In a strain wave gear this toothed sleeve carries 51 N m steadily, 127 N m at starts and 242 N m rarely, while a 61.3 x 9 mm flexible bearing inside it, from 27 to 36 mm above the housing's back face, springs it out by 0.55 mm at two ends and in by as much between them, twice a turn at 3,000 rpm. It is clamped between housing faces at 5 and 8 mm in a 110.01 mm recess, by twelve M4 bolts from 0° and four M3 screws from 75° on a 102 mm circle, with a 3 mm dowel at 82°. It drives a ring with 102 inside teeth, 64.1 mm at the tips and 65.9 mm at the roots, from 24 to 38 mm; a turning ring of 68 mm bore surrounds it from 9 to 28 mm, and 3,000 sleeves are made a year.

Ten million bends pass in 28 hours, so the wall must stay under its endurance limit. I forge 42CrMo4, turn it thin, hob it, harden it to 40 HRC and grind the flexing wall on both sides.

The shape is a hat. The brim turns outward to the bolts, and a 14 mm wide diaphragm joins it to the barrel. That diaphragm is 0.25 mm thick at its waist and swells toward both ends.

The barrel wall is 0.35 mm. At 127 N m it sees 127,000 / (2π × 30.8² × 0.35) = 61 MPa of shear.

There are 100 teeth, two fewer than the ring's. Their 64.5 mm tip circle, sprung out by 0.55 mm, reaches 0.75 mm deep and stays 0.15 mm off the ring's roots. The barrel cones as it bends, so the tips taper from the plane of the balls, by 0.17 mm to the open end and 0.27 mm to the inner end.

The model, in CadQuery:

```python
"""Flexspline."""

import math
import cadquery as cq

BREAK = 0.3  # chamfer at the bore's open end
LEAD = 0.5  # lead-in of pilots and seats
PILOT_PLAY = 0.01  # the brim is ground this much under 110, to centre in its recess
M3_CLEAR = 3.4
M4_CLEAR = 4.5
SCREWS = 4  # M3, through the brim, set with thread locker
DOWEL_CLEAR = 3.1
HOUSING_D = 110
HOUSING_PCD, HOUSING_BOLTS = 102, 12
HOUSING_SCREW_ANGLE, HOUSING_DOWEL_ANGLE = 75, 82
HOUSING_BOLT_HOLES = (HOUSING_PCD, HOUSING_BOLTS, 0)
HOUSING_SCREW_HOLES = (HOUSING_PCD, SCREWS, HOUSING_SCREW_ANGLE)
HOUSING_DOWEL_HOLE = (HOUSING_PCD, 1, HOUSING_DOWEL_ANGLE)
BRIM_Z = 5  # the flexspline's seat
FLEX_TEETH = 100
MODULE, PRESSURE_ANGLE, SHIFT, THINNING = 0.6, 14.5, 3.35, 0.05
TEETH_Z, TEETH_TOP, TOOTH_TIP_D, ROOT_FILLET = 26, 37, 64.5, 0.15
EASE = 0.17  # from the balls to the open end, tips and gaps sink by this much in a taper
TIP_EASE = 0.27  # and to the inner end the tips alone
FLEX_BORE, BARREL_T = 61.3, 0.35
BARREL_D = FLEX_BORE + 2 * BARREL_T
BRIM_TOP, BRIM_BORE = 8, 90
WAIST_D, WAIST_T = 78, 0.25  # the diaphragm's thinnest place
DIAPHRAGM_Z = BRIM_TOP - WAIST_T
BEND_SWELL, BRIM_SWELL = 0.3, 0.15  # from there it thickens in an arc, on top toward the bend and underneath toward the brim
BEND_R, KNEE_R, BRIM_FILLET = 1.5, 1.8, 0.8  # the bend's hollow and round sides
RUN_OUT = 2  # cone from the barrel up to the teeth
CAM_Z = 27
CAM_W = 9
BALL_Z = CAM_Z + CAM_W / 2


def tooth_gap(radii, widths, root_fillet):
    """The gap between two teeth, about the x axis, with arcs for flanks through three widths."""
    flank = [(math.sqrt(r * r - w * w / 4), w / 2) for r, w in zip(radii, widths)]
    other = [(x, -y) for x, y in flank]
    outline = (
        cq.Workplane("XY")
        .moveTo(*flank[0])
        .threePointArc(flank[1], flank[2])
        .lineTo(*other[2])
        .threePointArc(other[1], other[0])
        .close()
    )
    return cq.Sketch().face(outline.val()).vertices("<X").fillet(root_fillet).reset()


def hobbed_gap(tip_d, module, teeth, pressure_angle, shift, thinning, root_fillet):
    """The gap between two involute teeth, from its root to just past their tips."""
    angle, root = math.radians(pressure_angle), module * (teeth / 2 - 1.25 + shift)
    radii = (root, (root + tip_d / 2) / 2, tip_d / 2 + 0.1)
    rolls = [math.acos(module * teeth / 2 * math.cos(angle) / r) for r in radii]
    half = (math.pi / 2 - 2 * shift * math.tan(angle) + thinning / module) / teeth - math.tan(angle) + angle
    return tooth_gap(radii, [2 * r * (half + math.tan(roll) - roll) for r, roll in zip(radii, rolls)], root_fillet)


def flexspline_section():
    bore, barrel, brim, recess = FLEX_BORE / 2, BARREL_D / 2, (HOUSING_D - PILOT_PLAY) / 2, BRIM_BORE / 2
    waist, tip = WAIST_D / 2, TOOTH_TIP_D / 2
    root, bend, knee = (recess, DIAPHRAGM_Z - BRIM_SWELL), (barrel, BRIM_TOP + BEND_SWELL), (bore, DIAPHRAGM_Z)
    outline = (
        cq.Workplane("XY")
        .moveTo(*root)
        .lineTo(recess, BRIM_Z)
        .lineTo(brim, BRIM_Z)
        .lineTo(brim, BRIM_TOP)
        .lineTo(waist, BRIM_TOP)
        .tangentArcPoint(bend, relative=False)
        .lineTo(barrel, TEETH_Z - RUN_OUT)
        .lineTo(tip - TIP_EASE, TEETH_Z)
        .lineTo(tip, BALL_Z)
        .lineTo(tip - EASE, TEETH_TOP)
        .lineTo(bore, TEETH_TOP)
        .lineTo(*knee)
        .lineTo(waist, DIAPHRAGM_Z)
        .tangentArcPoint(root, relative=False)
        .wire()
    )
    section = cq.Sketch().face(outline.val())
    for corner, radius in ((root, BRIM_FILLET), (bend, BEND_R), (knee, KNEE_R)):
        section = section.vertices(cq.selectors.NearestToPointSelector((*corner, 0))).fillet(radius).reset()
    section = section.vertices(">X").chamfer(LEAD).reset()
    # leads the wave bearing in
    return section.vertices(cq.selectors.NearestToPointSelector((bore, TEETH_TOP, 0))).chamfer(BREAK).reset()


# In the unit the wave bearing springs it oval and into mesh; it is drawn free and round as it is made
gap = (
    hobbed_gap(TOOTH_TIP_D, MODULE, FLEX_TEETH, PRESSURE_ANGLE, SHIFT, THINNING, ROOT_FILLET)
    .faces()
    .val()
    .translate(cq.Vector(0, 0, BALL_Z))
)
taper = cq.Vector(-EASE, 0, TEETH_TOP - BALL_Z)
# one gap: straight below the balls, sinking above them
straight = cq.Solid.extrudeLinear(gap, cq.Vector(0, 0, -(BALL_Z - TEETH_Z + RUN_OUT)))
sinking = cq.Solid.extrudeLinear(gap, taper.normalized() * (taper.Length + LEAD))
cut = cq.Workplane(obj=straight).union(cq.Workplane(obj=sinking)).val()

flexspline = cq.Workplane("XZ").placeSketch(flexspline_section()).revolve(360, (0, 0, 0), (0, 1, 0))
flexspline = flexspline.cut(
    cq.Workplane("XY")
    .polarArray(0, 180 / FLEX_TEETH, 360, FLEX_TEETH)
    .eachpoint(lambda loc: cut.moved(loc))
)
for d, (pcd, count, start) in (
    (M4_CLEAR, HOUSING_BOLT_HOLES),
    (M3_CLEAR, HOUSING_SCREW_HOLES),
    (DOWEL_CLEAR, HOUSING_DOWEL_HOLE),
):
    flexspline = flexspline.cut(
        cq.Workplane("XY", origin=(0, 0, BRIM_Z))
        .polarArray(pcd / 2, start, 360, count)
        .circle(d / 2)
        .extrude(BRIM_TOP - BRIM_Z)
    )

result = flexspline
```
